The camera on the aligner's microscope has to stand at the right distance from the viewing head, on the optical axis. Please design the tube between them.

Heights are from the head's top face. The head has an M22 x 1 thread, 9 deep, round the light's exit. The camera's adapter slides over the tube's upper end with a bore of 22, 17 deep. It must seat with its lower face at 69, turn so that the picture can be set upright, and be held by an M3 thumb screw that bears 7 above that face. Adapter, camera and plug weigh about 0.1 kg, and a stiff coax cable pulls at them now and then.

The light needs 18 mm clear all the way, without bright reflections from the wall. One for each machine, 40 a year.

The distance is set by two shoulders, one on the head and one under the adapter, 69 apart. Between them the tube is 26 across, so the lower shoulder is 2 mm wide and holds the tube upright against the cable's pull.

The lower end is M22 x 1 and 7 long, short of the head's 9, so the shoulder seats before the thread runs out. A 1.5 mm relief next to the shoulder lets it sit flat. That is the thinnest place: 20.6 outside and 18.8 at the roots of the bore's ridges leave a wall of 0.9, enough for 0.1 kg.

The upper end is a plain spigot of 21.96, 16 long. The adapter turns on it freely, seats on the shoulder and not on the spigot's end, and is pinched by its thumb screw.

The tube is turned from 6061 bar and drilled through at 18. It is anodised black inside and out, but that alone doesn't keep the wall from shining into the camera: a plain black bore still reflects much of the light that grazes it. So the bore has fine ridges over its whole length: a 60 degree thread of 0.5 pitch, cut 0.4 deep into the wall from both ends, so that 18 stays clear. The program draws this thread as rings.

CAD program (OpenSCAD, mm):

```openscad
// Photo tube.

$fn = 96;

relief = 1.5;  // width of the groove in which the thread ends
photo_h = 69;
photo_seam = [6, 6.5];
ridge_pitch = 0.5;  // of the 60 degree thread that keeps the bore from shining, drawn as rings
ridge_depth = 0.4;

// Revolves corners [r, z] about z.
module turned(profile) {
    rotate_extrude() polygon(profile);
}

turned(concat([
    [9, -7], [10.4, -7], [11, -6.4], [11, -relief], [10.3, -relief], [10.3, 0],
    [13, 0], [13, photo_seam[0]], [12.7, photo_seam[0]], [12.7, photo_seam[1]], [13, photo_seam[1]],
    [13, photo_h], [10.98, photo_h], [10.98, photo_h + 15.5], [10.5, photo_h + 16], [9, photo_h + 16]
], [
    // Ridges of the bore, from the top down
    for (z = [photo_h + 16 - ridge_pitch / 2 : -ridge_pitch : -7], side = [1, 0, -1])
        [side == 0 ? 9 + ridge_depth : 9, z + side * ridge_depth * tan(30)]
]));
```
